The nose of a robot vacuum rests on one small swivelling wheel. This part holds the wheel and turns in the chassis. Heights are from the floor.

- Wheel: 16 mm across, 10.4 mm over its hub, on a steel pin 2 mm thick and 16 mm long, knurled to 2.06 mm over the last 2.5 mm of one end.
- The wheel must trail by itself; 8 mm behind the swivel axis is enough.
- Chassis: a round recess 40 mm across, open below at 11.5 mm, its roof at 20.5. A thrust ring, 10 mm across, faces down at 20. Above it a 6.2 mm bore ends at 29.8, where a washer and a 2.9 mm tapping screw can be reached.
- Load: 8 N in use, 70 N when someone leans on the robot.
- Hair must not wind round the swivel.
- 60,000 a year, assembled without adjusting.

The part turns against the chassis all its life and gets no grease, so I mould it in acetal, which slides well dry.

Hair decides the shape. Instead of an open fork I use a cup, 38 mm across, that turns with the wheel. It fills the 40 mm recess up to a 1 mm gap and reaches down to 9.5 mm, so the swivel lies behind a narrow ring. The wheel, which reaches 16 mm from the axis, fits inside.

Two cheeks, 2.7 mm thick and 10.6 mm apart at their roots, taper to 2.5 mm at the pin, where they leave the hub 0.2 mm at each side. The pin's holes are 1.98 mm for a press fit, and the knurl bites into one of them.

The stem is 6 mm thick and ends at 30 mm, 0.2 mm above the bore. The screw therefore clamps the washer to the stem and the fork stays free. With 70 N on 8 mm of trail, the stem's root sees at most 560/20.7 = 27 MPa, less than half of what acetal bears.

The part in CadQuery (millimetres):

```python
"""Caster fork."""

from math import radians, sqrt, tan
import cadquery as cq

WALL = 2
DRAFT = 0.6
PILOT = 2.3
FLOOR_Z = 11.5
PIN = 2
PIN_SEAT = PIN - 0.02
CASTER_D = 16
CASTER_TRAIL = 8
CASTER_CUP = 38
CASTER_TOP = 20
CASTER_STEM = 30


def lean(height):
    return abs(height) * tan(radians(DRAFT))


def pilot(mouth, bottom, d=PILOT):
    """Blind pilot hole with a lead-in; d holds 4 below the mouth."""
    r = lambda depth: d / 2 + lean(4) - lean(depth)
    return (
        cq.Workplane("XZ")
        .polyline([(0, mouth), (d / 2 + 0.4, mouth), (r(0.4), mouth - 0.4), (r(mouth - bottom), bottom), (0, bottom)])
        .close()
        .revolve(360, (0, 0, 0), (0, 1, 0))
    )


def cheek_side(a, b, ra, rb):
    """The round end at a and its tangents to the circle at b, through the full width."""
    c = (ra - rb) / (b[1] - a[1])
    s = sqrt(1 - c**2)
    return (
        cq.Workplane("YZ")
        .moveTo(a[0] - ra * s, a[1] + ra * c)
        .threePointArc((a[0], a[1] - ra), (a[0] + ra * s, a[1] + ra * c))
        .lineTo(b[0] + rb * s, b[1] + rb * c)
        .lineTo(b[0] - rb * s, b[1] + rb * c)
        .close()
        .extrude(20, both=True)
    )


CASTER_Z = CASTER_D / 2
CHEEK = (5.3, 8)

cup_z = FLOOR_Z - 2
ceiling = CASTER_TOP - WALL

cup = (
    cq.Workplane("XY", origin=(0, 0, cup_z))
    .circle(CASTER_CUP / 2)
    .extrude(CASTER_TOP - cup_z, taper=2)
    .faces(">Z")
    .edges()
    .fillet(2)
)
hollow = (
    cq.Workplane("XY", origin=(0, 0, cup_z))
    .circle(CASTER_CUP / 2 - WALL)
    .extrude(ceiling - cup_z, taper=2)
)

cheeks = (
    cq.Workplane("XZ")
    .polyline([
        (CHEEK[0], ceiling),
        (CHEEK[1], ceiling),
        (CHEEK[1] - lean(ceiling), 0),
        (CHEEK[0] + lean(ceiling), 0),
    ])
    .close()
    .extrude(20, both=True)
    .mirror("YZ", union=True)
    .intersect(cheek_side((-CASTER_TRAIL, CASTER_Z), (-CASTER_TRAIL, CASTER_TOP + 10), 3.6, 4.8))
)

stem = (
    cq.Workplane("XY", origin=(0, 0, CASTER_TOP))
    .circle(3)
    .extrude(CASTER_STEM - CASTER_TOP, taper=DRAFT)
)

pin = (
    cq.Workplane("YZ")
    .center(-CASTER_TRAIL, CASTER_Z)
    .circle(PIN_SEAT / 2)
    .extrude(10, both=True)
)

result = (
    cup.cut(hollow)
    .union(cheeks)
    .union(stem)
    .cut(pilot(CASTER_STEM, CASTER_TOP))
    .cut(pin)
)
```
